A welded cart carries engines on two lanes of rollers. This beam closes one long side of its frame and supports the outer rail of a lane.

Datum: the middle of the beam's length and width, on its top face; x points out of the cart.

- End beams, 50 mm wide, cross both ends; the cart is 1,480 mm long over them.
- Cross beams, 50 mm wide and 90 mm high, meet its inner side 475 mm from the middle, tops level.
- The rail is bolted down at nine points, 165 mm apart and centred, at x = 8 mm. Each bolt's threaded boss is 16 mm across and is let into the top.
- The castors' boxes lie 90 mm below the top.
- The rail brings up to 2 kN.
- 480 a year.

The longest free span is between the cross beams, 950 mm. If the whole 2 kN stood at its middle, it would bend the beam with 2,000 × 0.95 / 4 = 475 N m. A box section of 50 by 80 by 4 mm has a section modulus of about 20,000 mm³, which gives 24 MPa, and still less than 30 MPa at a boss hole.

So stock mild steel section will do. It matches the 50 mm width of its neighbours and passes 10 mm above the castors' boxes.

The beam is sawn to 1,380 mm, to fit between the end beams. Nine 16 mm holes go through the top wall only, 8 mm outward of the centreline, and the bosses are welded into them. A thread cut in the 4 mm wall itself would hold an M8 bolt by little more than three turns.

CAD program (CadQuery, mm):

```python
"""Side beam. Here x runs along the beam and -y points out of the cart, so the brief's x = 8 is y = -8."""

import cadquery as cq

CART_L = 1480
CART_W = 920
BEAM_W = 50
SIDE_BEAM_H = 80
BEAM_WALL = 4
BEAM_R = 6
RAIL_X = 405
RAIL_BOLT_X = 38
RAIL_BOLT_Y = range(-660, 661, 165)
BOSS_D = 16

SIDE_BEAM_L = CART_L - 2 * BEAM_W


def beam(height, length):
    """EN 10219 box section along x, its top at z = 0."""
    section = cq.Workplane("YZ", origin=(0, 0, -height / 2))
    outer = section.rect(BEAM_W, height).extrude(length / 2, both=True).edges("|X").fillet(BEAM_R)
    inner = (
        section.rect(BEAM_W - 2 * BEAM_WALL, height - 2 * BEAM_WALL)
        .extrude(length / 2, both=True)
        .edges("|X")
        .fillet(BEAM_R - BEAM_WALL)
    )
    return outer.cut(inner)


bolt_holes = (
    cq.Workplane("XY")
    .pushPoints([(y, (CART_W - BEAM_W) / 2 - RAIL_X - RAIL_BOLT_X) for y in RAIL_BOLT_Y])
    .circle(BOSS_D / 2)
    .extrude(-BEAM_WALL)
)

result = beam(SIDE_BEAM_H, SIDE_BEAM_L).cut(bolt_holes)
```
